This part joins a spraying drone's two frame beams to its three front arms and houses a circuit board. Datum: x forward from the drone's centre, y left, z up from the beams' tops, in mm.
- Beams: 20 wide, at y ±133; M5 at x 113 and 167; cable slot at x 140.
- Arm flanges, 66 x 50, each with four M5 and a 20 mm cable port. Front: x 228, z 30, bolts ±27 across, ±16 high. Sides: x 174, y ±163, z 60, facing 70° outward, bolts ±16 across, ±27 high.
- Board: underside z 10; M3 at x 117 and 177, y 0 and ±95.
- Cover: z 97; M3 at (104, ±45), (104, ±165), (186, ±180), (200, ±134), (218, ±54).
- Housing below: M4 at x 140 and 178, y ±106; cable holes at (198, ±45), (114, ±113).
- Tank face behind: x 96.
- Lift moment: 61 N·m front, 95 N·m each side.
- Hosed down; 20,000 a year.

Three arm seats, a board housing and many threads in one piece suit a die casting in A380. I make it an open tray, so one core forms the inside, with a slide for each arm's seat.

The side arms load it most. Tilting about the flange's edge, 95 N·m pulls each far bolt with 95,000 x 60 / (2 x (60² + 6²)) = 0.8 kN. Strips behind the seats give those M5 threads about 7 mm of metal where the wall alone is just over 2 mm. Thicker cheeks beside the side seats lead the load down to 5 mm pads under the beam screws.

The floor is 2.5 mm thick, with low ribs lengthwise and a taller one across. Pillars run the full height under the cover's screws; the outermost pair is tapped through the overhanging lip. The rear wall leans back toward the tank and leaves 2.5 mm at the lip, which a bulging tank may use up. The arms' cable ports and all threads are drilled and tapped after casting.

CAD program (CadQuery, mm):

```python
"""Front node. Heights here count from the ground: the beams' tops, the brief's z = 0, lie at z = 510."""

import math
import cadquery as cq

ARMS = {
    1: dict(x=688, y=0, z=540, heading=0, length=425, roll=-90),
    2: dict(x=420, y=840, z=570, heading=70, length=685, roll=0),
    6: dict(x=420, y=-840, z=570, heading=-70, length=685, roll=180),
}
FRONT_ARMS = (1, 2, 6)
SPRAY_ARMS = (2, 3, 5, 6)
BOTH = (1, -1)
FLANGE_X = -35
FLANGE_Y = 24
FLANGE_Z = 33
FLANGE_BOLTS = [(y, z) for y in (-16, 16) for z in (-27, 27)]
BEAM_Y = 133
BEAM_Z = 490
BEAM_H = 40
BEAM_TOP = BEAM_Z + BEAM_H / 2
FRONT_BOLTS = (113, 167)
TRUNK_X = 140
NODE_WALL = 2.5
BOLT_PAD = 5
SEAT_T, SIDE_SEAT_T, SEAT_DRAFT, PORT_D = 3.6, 4, 24, 20  # the arms' seats, and their cable ports
FRONT_RIM = 607
FRONT_FLOOR = [(102, 148, 8), (186, 143, 14), (196, 96, 50), (224.8, 42, 12)]
FRONT_WAIST = [(101, 186, 10), (203.5, 148.7, 8), (201, 98, 50), (225.2, 46, 12)]
FRONT_TOP = [(98.5, 190, 12), (184, 196, 28), (206.5, 152, 14), (204, 98.5, 47), (228, 47, 15)]
CANOPY_SCREWS = [(104.2, 165), (104.2, 45), (199.6, 134), (218.5, 54), (186, 180)]  # the last holds the ear down, through the lip
SPRAY_Z = 520
SPRAY_SCREWS = [(x, y) for x in (117, 177) for y in (-95, 0, 95)]
FLOOR_PORTS, GROMMETS = [(198, 45), (198, -45)], [(114, 113), (114, -113)]
RED_SCREWS = [(x, y) for x in (140, 178) for y in (-106, 106)]
Z = cq.Vector(0, 0, 1)
PITCH = {3: 0.5, 4: 0.7, 5: 0.8, 6: 1, 10: 1.5}


def tan(degrees):
    return math.tan(math.radians(degrees))


def slab(x0, x1, y0, y1, r=0.0):
    """Corners (x, y, radius) of a rectangle."""
    (x0, x1), (y0, y1) = sorted((x0, x1)), sorted((y0, y1))
    return [(x0, y0, r), (x1, y0, r), (x1, y1, r), (x0, y1, r)]


def whole(half):
    """Corners of the left half, and their mirror image."""
    return half + [(x, -y, r) for x, y, r in reversed(half)]


def outline(corners, inset=0.0):
    """A wire through the corners, each rounded by its radius, with every side moved in by inset."""
    points = [cq.Vector(c[0], c[1], 0) for c in corners]
    hand = sum(a.cross(b).z for a, b in zip(points, points[1:] + points[:1]))
    if hand < 0:
        return outline(corners[::-1], inset)
    bends = []
    for k, corner in enumerate(corners):
        a, b = (points[k] - points[k - 1]).normalized(), (points[(k + 1) % len(points)] - points[k]).normalized()
        at = points[k] + Z.cross(a + b) * (inset / (1 + a.dot(b)))
        turn = math.atan2(a.cross(b).z, a.dot(b))
        r = max(corner[2] - math.copysign(1, turn) * inset, 0.4) if corner[2:] and corner[2] else 0
        back = r * math.tan(abs(turn) / 2)
        bend = (at - a * back, at + (b - a).normalized() * (r / math.cos(turn / 2) - r), at + b * back) if r else (at,)
        bends.append([(p.x, p.y) for p in bend])
    path = cq.Workplane("XY").moveTo(*bends[0][0])
    for bend, following in zip(bends, bends[1:] + bends[:1]):
        if len(bend) > 1:
            path = path.threePointArc(bend[1], bend[2])
        path = path.lineTo(*following[0])
    return path.close().val()


def blend(rows):
    """A loft through rows (height, corners, inset)."""
    return cq.Solid.makeLoft([outline(corners, inset).moved(cq.Location((0, 0, z))) for z, corners, inset in rows], True)


def pad(corners, z0, z1, draft):
    """A block from z0 to z1 that narrows by the draft angle."""
    return blend([(z0, corners, 0), (z1, corners, abs(z1 - z0) * tan(draft))])


def boss(x, y, d, z0, z1, draft):
    """A round boss or pocket, d across at z0, that narrows by the draft angle."""
    height = abs(z1 - z0)
    return cq.Solid.makeCone(d / 2, d / 2 - height * tan(draft), height, cq.Vector(x, y, z0), Z if z1 > z0 else -Z)


def tapped(at, along, size, depth):
    """A tapped hole, drilled two pitches past its thread."""
    return at, along, round(size - PITCH[size], 1), depth + 2 * PITCH[size], size, depth


def drill(body, holes):
    """Drilled holes with their 118 degree points; threads at full diameter."""
    for at, along, d, depth, tap, tap_depth in holes:
        r = d / 2
        mouth = [(tap / 2, 0), (tap / 2, tap_depth), (r, tap_depth)] if tap else [(r, 0)]
        profile = [(0, 0), *mouth, (r, depth), (0, depth + r * tan(31))]
        tool = cq.Workplane("XZ").polyline(profile).close().revolve(360, (0, 0, 0), (0, 1, 0))
        body = body.cut(tool.val().moved(cq.Location(cq.Plane(origin=cq.Vector(at), normal=along))))
    return body


def point(frame, x=0.0, y=0.0, z=0.0):
    return cq.Vector(*(frame * cq.Location((x, y, z))).toTuple()[0])


def arm_frame(n):
    arm = ARMS[n]
    return cq.Location((arm["x"], arm["y"], arm["z"]), (0, 0, 1), arm["heading"]) * cq.Location((-arm["length"], 0, 0))


def roll_turn(n):
    return cq.Location((0, 0, 0), (1, 0, 0), ARMS[n]["roll"])


def inward(n):
    """The direction along an arm into its node."""
    return point(arm_frame(n), -1) - point(arm_frame(n))


def mirrored(points):
    return [(x, s * y) for x, y in points for s in BOTH]


def pad_half(n):
    """Half width and half height of the seat for an arm's root."""
    return (FLANGE_Z, FLANGE_Y + 1) if ARMS[n]["roll"] == -90 else (FLANGE_Y + 1, FLANGE_Z)


def seat_depth(n):
    """A side arm's seat is deeper, so that its lower edge runs into the leaning wall."""
    return SIDE_SEAT_T if n in SPRAY_ARMS else SEAT_T


def seat_frame(n):
    """The face of a node that an arm's root is bolted to; its normal points along the arm."""
    return arm_frame(n) * cq.Location((FLANGE_X, 0, 0)) * cq.Location(cq.Plane.named("YZ"))


def flange_holes(arms):
    return [tapped(point(arm_frame(n) * roll_turn(n), FLANGE_X, y, z), inward(n), 5, 11) for n in arms for y, z in FLANGE_BOLTS]


def arm_seat(n):
    w, h = pad_half(n)
    return pad(slab(-w, w, -h, h, 6), 0, -seat_depth(n), -SEAT_DRAFT).moved(seat_frame(n))


def seat_backing(n, low, top):
    """The strips that back the root's bolts, to be taken from a node's room."""
    frame = cq.Location((0, 0, -ARMS[n]["z"])) * arm_frame(n)
    rows = {round(abs(point(roll_turn(n), 0, *bolt).y)) * s for bolt in FLANGE_BOLTS for s in BOTH}
    return [pad(slab(FLANGE_X - 7.2, FLANGE_X + 5, y - 4.5, y + 4.5, 2), top, low, -0.6).moved(frame) for y in sorted(rows)]


def pillar(x, y, reach=3.4):
    """Corners of the pillar that takes a cover's screw; it reaches so far toward the side wall."""
    out = math.copysign(1, y)
    return slab(x - 3.6, x + 3.6, y - out * 3.4, y + out * reach, 1)


def cable_ports(arms):
    return [(point(arm_frame(n), FLANGE_X), inward(n), PORT_D, 7, 0, 0) for n in arms]


FRONT_HOLES = [*flange_holes(FRONT_ARMS), *cable_ports(FRONT_ARMS), *[tapped((x, y, FRONT_RIM), -Z, 3, 8) for x, y in mirrored(CANOPY_SCREWS)],
               *[tapped((x, y, SPRAY_Z), -Z, 3, 6) for x, y in SPRAY_SCREWS], *[tapped((x, y, BEAM_TOP), Z, 4, 8.5) for x, y in RED_SCREWS]]
FRONT_LIP, FRONT_FLARE = FRONT_RIM - 3, 1.2

floor, waist = BEAM_TOP + NODE_WALL, 535

room = cq.Workplane(obj=blend([(floor, whole(FRONT_FLOOR), 2.1), (waist + 1.4, whole(FRONT_WAIST), 2.2), (FRONT_RIM, whole(FRONT_WAIST), 2.2 - FRONT_FLARE)]))
for n in FRONT_ARMS:
    for strip in seat_backing(n, BEAM_TOP, ARMS[n]["z"] + pad_half(n)[1]):
        room = room.cut(strip)
for x, y in mirrored(CANOPY_SCREWS):
    room = room.cut(pad(pillar(x, y), FRONT_RIM, BEAM_TOP, -0.6))
for x, y in SPRAY_SCREWS:
    room = room.cut(boss(x, y, 7.4, BEAM_TOP, SPRAY_Z, 2))
for x, y in RED_SCREWS:
    room = room.cut(boss(x, y, 8.8, BEAM_TOP, BEAM_TOP + 13, 2))
for y in (-70, -22, 22, 70):  # ribs
    room = room.cut(pad(slab(95, 230, y - 1.2, y + 1.2), BEAM_TOP, floor + 3, 3))
room = room.cut(pad(slab(186.5, 189.5, -170, 170), BEAM_TOP, floor + 8, 3))
for s in BOTH:  # the arms' lift passes through a thicker cheek and the pads under the bolts
    cheek = [(201.6, s * 84), (215, s * 84), (215, s * 160), (190, s * 160), (190, s * 149), (197, s * 141), (198.4, s * 128), (198.4, s * 100)]
    room = room.cut(pad(cheek, FRONT_RIM, BEAM_TOP, -0.6))
    for x, back in zip(FRONT_BOLTS, (12, 8.5)):  # the first runs into the rear wall
        room = room.cut(pad(slab(x - back, x + 8.5, s * (BEAM_Y - 9), s * 160, 2), BEAM_TOP, BEAM_TOP + BOLT_PAD, 3))

node = cq.Workplane(obj=pad(whole(FRONT_TOP), FRONT_LIP - 0.8, FRONT_RIM, 1))
for s in BOTH:  # draft for the slides under the lip
    wedge = [(s * 148, FRONT_LIP - 0.8), (s * 200, FRONT_LIP), (s * 200, FRONT_LIP - 2)]
    node = node.cut(cq.Workplane("YZ", origin=(90, 0, 0)).polyline(wedge).close().extrude(150))
node = node.union(cq.Workplane(obj=blend([(BEAM_TOP, whole(FRONT_FLOOR), 0), (waist, whole(FRONT_WAIST), 0), (FRONT_LIP, whole(FRONT_WAIST), -FRONT_FLARE)])))
for n in FRONT_ARMS:
    node = node.union(cq.Workplane(obj=arm_seat(n)))
node = node.cut(room)
for (x, y), d in [*((p, 12.3) for p in FLOOR_PORTS), *((p, 14.3) for p in GROMMETS)]:
    node = node.cut(boss(x, y, d, floor, BEAM_TOP, 3))
for x, y in mirrored([(x, BEAM_Y) for x in FRONT_BOLTS]):
    node = node.cut(boss(x, y, 6, BEAM_TOP + BOLT_PAD, BEAM_TOP, 3))
for s in BOTH:
    node = node.cut(pad(slab(TRUNK_X - 17, TRUNK_X + 17, s * BEAM_Y - 7.2, s * BEAM_Y + 7.2, 7), floor, BEAM_TOP, 3))
node = drill(node, FRONT_HOLES)

result = node
```
